This rod joins the two pistons of a tandem air cylinder and carries up to 15.4 kN of push from the upper to the lower one. Heights start at the lower piston's top face, where a stud from the rod below stands up with a 22 mm pilot 6 mm high and an M20 x 1.5 thread ending at 29 mm; the upper piston, 27 mm high and bored 22 mm, must sit inside a space from 90 to 118 mm without touching either end, held down by an M20 x 1.5 nut. Between them the rod slides 53 mm downward through a dividing wall, whose O-ring for a 35 mm rod lies at 18 to 22.5 mm at home and whose bush lies above it, and output is 120 a year.

The upper piston's seat is at 90.5 mm. Its 27 mm height then leaves 0.5 mm free at each end of the space, so the lower piston alone meets the stops.

C45 is turned, ground to 34.92 mm and hard chromed for the O-ring and bush. The lower end is bored 22 mm for 7 mm before the M20 thread, so the stud's pilot centres the two rods and the thread only pulls them together. With its chamfers and flats the end face has about 431 mm², and 15,400 / 431 = 36 MPa.

A spanner needs a grip to tighten that joint. Two flats, 32 mm across, take the lowest 13 mm. At home the O-ring sits almost 5 mm above them, and it moves further away as the rod goes down, so it never crosses an edge.

The upper end steps to a 22 mm seat and an M20 stud with a thread relief. The shoulder takes the piston's push.

CAD program (build123d, mm):

```python
"""Tandem rod."""

from build123d import *

EDGE, CHAMFER = 0.5, 1
RATED_STROKE = 52.5
RATED_STEP = 11.5
OVERTRAVEL = 0.5
STROKE, FIRST_STEP = RATED_STROKE + OVERTRAVEL, RATED_STEP + OVERTRAVEL
LONG_BARREL = 93
SHORT_BARREL = 51
COVER_H, LOWER_H, UPPER_H = 25, 25, 36
FINE = 1.5
SPIGOT_H = 6
PISTON_BORE = 22
MAIN_PISTON_H = LONG_BARREL - 2 * SPIGOT_H - STROKE
PISTON_H = SHORT_BARREL - 2 * SPIGOT_H - FIRST_STEP
ROD = 35
ROD_D = 34.92
ROD_FLATS = 32
FLATS_L = 13
ROD_LEAD, PILOT_PLAY, PILOT_L = 2.5, 0.03, 7  # the main piston's seat runs on into the tandem rod and centres it
SEAT_D, STUD_M, STUD_L, RUN_OUT = PISTON_BORE - PILOT_PLAY, 20, 22, 3
ROD_SOCKET = (STUD_M, FINE, PILOT_L + 26, PILOT_L + 31)
FLANGE_T = 19
PLATE_T = 18
WALL_H = 125
LID_T = 26
CHUCK_T = 21
CHUCK_GAP = 4
POST_H = 15
Z_CHUCK = POST_H
Z_LID = Z_CHUCK + CHUCK_T + CHUCK_GAP
Z_WALL = Z_LID + LID_T
Z_PLATE = Z_WALL + WALL_H
Z_FLANGE = Z_PLATE + PLATE_T
Z_COVER = Z_FLANGE + FLANGE_T
Z_LOWER = Z_COVER + COVER_H + LONG_BARREL
Z_UPPER = Z_LOWER + LOWER_H + LONG_BARREL
Z_HEAD = Z_UPPER + UPPER_H + SHORT_BARREL
Z_PISTONS = (Z_LOWER - SPIGOT_H - MAIN_PISTON_H,
             Z_UPPER - SPIGOT_H - (MAIN_PISTON_H + PISTON_H) / 2,  # clear at both ends: the main piston stops the rod
             Z_HEAD - SPIGOT_H - PISTON_H)
Z_TANDEM = Z_PISTONS[0] + MAIN_PISTON_H
UP = (Align.CENTER, Align.CENTER, Align.MIN)


def shaft(d, z0, z1, low=EDGE, high=EDGE):
    """One diameter with a chamfer at each end; 0 leaves that end square."""
    return list(dict.fromkeys([(d - 2 * low, z0), (d, z0 + low), (d, z1 - high), (d - 2 * high, z1)]))


def bore(d, z0, z1, low=EDGE, high=EDGE):
    return [(2 * d - x, z) for x, z in shaft(d, z0, z1, low, high)]


def rod_outline(z0, shoulder, seat):
    """Running length with lead-ins for the seals, piston seat and threaded stud."""
    top = shoulder + seat
    return ([(ROD_D - 2, z0), (ROD_D, z0 + ROD_LEAD), (ROD_D, shoulder - ROD_LEAD), (ROD_D - 2, shoulder)]
            + shaft(SEAT_D, shoulder, top - CHAMFER, 0, 0.7) + shaft(STUD_M, top - CHAMFER, top + STUD_L, 0, 1.2))


def run_out(d, z):
    return d - 2.3, z, RUN_OUT  # DIN 76 relief for a 1.5 pitch


TANDEM_PILOT = bore(PISTON_BORE, 0, PILOT_L, EDGE, 0)
TANDEM_L = Z_PISTONS[1] - Z_TANDEM
TANDEM_ROD, TANDEM_RUN_OUT = rod_outline(0, TANDEM_L, PISTON_H), run_out(STUD_M, TANDEM_L + PISTON_H - CHAMFER)


def revolved(points, mode=Mode.ADD):
    with BuildSketch(Plane.XZ) as section:
        with BuildLine():
            Polyline([(d / 2, z) for d, z in points], close=True)
        make_face()
    revolve(section.sketch, Axis.Z, mode=mode)


def turned(outline, mode=Mode.ADD):
    revolved([(0, outline[0][1]), *outline, (0, outline[-1][1])], mode)


def bored(outline):
    turned(outline, Mode.SUBTRACT)


def grooved(from_d, *grooves):
    for d, z, w in grooves:
        revolved([(from_d, z), (d, z), (d, z + w), (from_d, z + w)], Mode.SUBTRACT)


def underneath(points, z=0):
    return Locations([Pos(x, y, z) * Rot(180, 0, 0) for x, y in points])


def drilled(d, depth):
    Cylinder(d / 2, depth, align=(Align.CENTER, Align.CENTER, Align.MAX), mode=Mode.SUBTRACT)


def tapped(d, pitch, thread_depth, drill_depth):
    drilled(d, thread_depth)
    drilled(round(d - pitch, 1), drill_depth)


def spanner_flats(across, z, length, count=2):
    with Locations((0, 0, z)), PolarLocations(across, count, 90):
        Box(across, across, length, align=UP, mode=Mode.SUBTRACT)


with BuildPart() as rod:
    turned(TANDEM_ROD)
    grooved(ROD, TANDEM_RUN_OUT)
    with underneath([(0, 0)]):
        tapped(*ROD_SOCKET)
    bored(TANDEM_PILOT)
    spanner_flats(ROD_FLATS, 0, FLATS_L)

result = rod.part
```
